This piece passes 125 A from a header pin, 5.7 mm thick and 19 long, to a flat copper lug 2.5 mm thick, whose near face lies 16.5 mm from the socket's mouth. Between pin and socket sits a springy contact ring, 14.5 mm long, that needs a seat of 6.7 mm and must not fall out or be crushed by a pin that is pushed sideways, because the plug is pulled off by a grip 20 mm to one side. The plug's cradle is 10.2 mm wide. It works at up to 105 °C for some 40 matings, and 200,000 a year are wanted.

The pin must be guided at both ends of the contact ring, or a side pull would flatten its strips. So the socket is a tube with the ring's seat in the middle, a bore of 5.8 mm at the back and a lip of 6.1 mm at the mouth. Between them the pin can stray only about 0.13 mm where the ring grips it.

A lip smaller than the seat would shut the ring out, so it starts as a straight collar. The socket is turned from copper bar in one chucking, brazed to the lug and plated with it, silver over nickel. Then the ring goes in, and the collar is rolled over it onto a sizing mandrel.

The outside is 9.6 mm, which leaves 37 mm² of copper round the seat, or 3.4 A/mm². A spigot of 7.8 mm passes through the lug, and the shoulder behind it sets the depth. Both ends are open, so the plating bath drains.

The model, in CadQuery:

```python
"""Socket. A tube whose spigot is brazed into the lug. Its lip is rolled in over the crown band; before that it stands straight and proud."""

import cadquery as cq

play = 0.1
socket_d = 9.6
socket_l = 16.5
spigot_d = 7.8
bore_d, recess_d, lip_d, lip_t, lip_lead = 5.8, 6.7, 8.6, 0.8, 0.3  # lip and bore guide the pin at both ends of the band
lip_bore = 6.1  # rolled onto a sizing mandrel; it clears the pin by 0.2 a side
band_l = 14.5
recess_end = lip_t + band_l + 2 * play
lug_t = 2.5
proud = 0

mouth = [(recess_d / 2, -proud)] if proud else [(recess_d / 2, lip_t), (lip_bore / 2, lip_t), (lip_bore / 2, lip_lead), (lip_bore / 2 + lip_lead, 0)]
socket = (
    cq.Workplane("XZ")
    .polyline([*mouth, (lip_d / 2, -proud), (lip_d / 2, lip_t), (socket_d / 2, lip_t), (socket_d / 2, socket_l), (spigot_d / 2, socket_l),
               (spigot_d / 2, socket_l + lug_t), (bore_d / 2, socket_l + lug_t), (bore_d / 2, recess_end), (recess_d / 2, recess_end)])
    .close()
    .revolve(360, (0, 0, 0), (0, 1, 0))
)

result = socket
```
